A rope sheave high on a column needs a core piece that joins its side plates to the column.

- Datum: centre of the piece. The sheave's axis is level with it, 82 mm away.
- Two side plates, 5 mm thick with inner faces 30 mm apart, hold the sheave. M6 button screws come through them 20 mm above and below the datum.
- Two lugs on the column, 8 mm thick, lie above and below, with 116 mm between them. Each has an 11 mm hole on the vertical line through the datum.
- At assembly the block has to turn about that line, so that the sheave can be aimed along the rope.
- Rope pull on the sheave: 1.3 kN with a 135 kg patient, up to 2.6 kN in a caught fall. A little under half of it acts downward.
- In view, wiped with disinfectant. 60 a year.

Two of the three dimensions are given: 30 mm between the plates and 116 mm between the lugs. I make the third 30 mm as well, so that a stock square bar only has to be sawn, faced to length, drilled and tapped. Stainless 303 cuts freely, which helps with deep threads, and it needs no paint.

Each end has an M10 thread, 29 mm deep, on the vertical axis. With the screws loose the block turns on them; tightened, they clamp it between the lugs. A length of 116 mm, just as much as the gap, would leave no play to slide it in or turn it. So I make it 115.6 mm long; the screws draw the lugs the last 0.2 mm on each side. The side plates are 116 mm high where they pass between the lugs. I ask their designer to bring them down to 114 mm there, or they would still jam and hold the lugs off the block.

Two M6 threads go right through from side to side, 40 mm apart, and take screws from both plates. They clear the ends of the M10 holes by 5.8 mm.

In a fall the downward part, about 1.2 kN at 82 mm, makes 100 Nm. With the level pull added, the worst of the four M6 screws sees about 1.9 kN. If friction slips, that is 95 MPa on its 20 mm² of thread.

The model, in FreeCAD:

```python
"""Block spine, about its centre: Y is up, and Z runs from side plate to side plate."""

import FreeCAD as App
import Part
from FreeCAD import Vector


def both(size):
    return -size, size


Y = Vector(0, 1, 0)
Z = Vector(0, 0, 1)
SHEAVE_GAP = 30
SPINE_H = 115.6  # 0.4 less than the lugs' gap, so that it slides in and turns
SPINE_SCREWS = both(20)


def holes(diameter, points, way, depth):
    return [Part.makeCylinder(diameter / 2, depth, p, way) for p in points]


spine = Part.makeBox(SHEAVE_GAP, SPINE_H, SHEAVE_GAP, Vector(-SHEAVE_GAP / 2, -SPINE_H / 2, -SHEAVE_GAP / 2))
cuts = holes(6, [Vector(0, y, -SHEAVE_GAP / 2) for y in SPINE_SCREWS], Z, SHEAVE_GAP)
for s in both(1):
    cuts += holes(10, [Vector(0, s * SPINE_H / 2, 0)], Y * -s, 29)

result = spine.cut(cuts)
Part.show(result)
```
